Please design the panel that closes the cable box at the back of a welding robot and carries its plugs. We need 1,500 a year.

Measure from the centre of the box's opening, u across and v up. The opening is 290 × 230 mm, in a flat face of about 350 × 300; a 3 mm rubber gasket lies between. The box must reach IP65 amid oil mist and spatter.

Three connectors sit on the outside:
- motor: insert 56 × 110 at (−35, 0)
- data: 20 × 86 at (−112, −30)
- tool supply: 30 × 50 at (122, 45)

Each has two M4 screws on its upright centreline, 12 mm beyond the insert's ends. Inside, a circuit board of 90 × 190 centred at (52, −10) stands on six M3 standoffs, at u ±40 and v 0 and ±90 from its centre. An M8 earth stud passes at (−112, 90).

The panel is a flat plate with many holes, so it is laser cut from 5 mm mild steel, then drilled and tapped, and powder coated against the oil mist with its threads plugged.

At 340 × 280 mm it overlaps the opening by 25 mm all round, which is the gasket's width. Fourteen M6 clearance holes run round this rim, no more than 80 mm apart, so that the plate presses the rubber between screws as well as under them. The holes lie 12 mm from the edge, near the middle of the gasket.

The 5 mm also serves the small threads: it gives the M4 connector screws seven turns and the M3 standoffs ten, so no nuts are needed behind the plate. The connector cut-outs are 1 mm larger than the inserts. The board clears the motor insert by 14 mm and the supply insert by 10. The earth stud has a plain 9 mm hole. The coating would insulate the plate from the stud, so the inner face is masked to 20 mm across round this hole, and a toothed washer under the stud's head bites into the bare steel.

The threads for the standoffs and connector screws go right through the plate, and those for the rim screws through the box's wall. For IP65 all of them are set in thread sealant, and so is the stud, with a bonded sealing washer under its outer nut.

CAD program (CadQuery, mm):

```python
"""Connector panel."""

import cadquery as cq

CLEAR = {3: 3.4, 4: 4.5, 5: 5.5, 6: 6.6, 8: 9, 10: 11, 12: 13.5, 16: 17.5, 20: 22, 24: 25}
PANEL = (340, 280, 5)
PANEL_CORNER = 10
PANEL_SCREWS = [(u, v) for u in (-158, 158) for v in (-120, -40, 40, 120)] + [(u, v) for u in (-80, 0, 80) for v in (-128, 128)]
MOTOR_CONNECTOR, DATA_CONNECTOR, SUPPLY_CONNECTOR = (-35, 0), (-112, -30), (122, 45)
MOTOR_INSERT, DATA_INSERT, SUPPLY_INSERT = (56, 110), (20, 86), (30, 50)  # width and height; the cut-outs are 1 larger
EARTH_STUD = (-112, 90)
BOARD_AT = (52, -10)
BOARD_SCREWS = [(u, v) for u in (-40, 40) for v in (-90, 0, 90)]
CONNECTORS = {MOTOR_CONNECTOR: MOTOR_INSERT, DATA_CONNECTOR: DATA_INSERT, SUPPLY_CONNECTOR: SUPPLY_INSERT}
CONNECTOR_SCREWS = [(u, v + side * (size[1] / 2 + 12)) for (u, v), size in CONNECTORS.items() for side in (1, -1)]
STANDOFFS = [(BOARD_AT[0] + u, BOARD_AT[1] + v) for u, v in BOARD_SCREWS]

panel = cq.Workplane("XY").rect(*PANEL[:2]).extrude(PANEL[2]).edges("|Z").fillet(PANEL_CORNER)

for centre, size in CONNECTORS.items():
    cutout = (
        cq.Workplane("XY")
        .center(*centre)
        .rect(size[0] + 1, size[1] + 1)
        .extrude(PANEL[2])
        .edges("|Z")
        .fillet(2)
    )
    panel = panel.cut(cutout)

for points, d in [
    (PANEL_SCREWS, CLEAR[6]),
    ([EARTH_STUD], CLEAR[8]),
    (CONNECTOR_SCREWS, 4),
    (STANDOFFS, 3),
]:
    panel = panel.faces(">Z").workplane(origin=(0, 0, PANEL[2])).pushPoints(points).hole(d)

result = panel
```
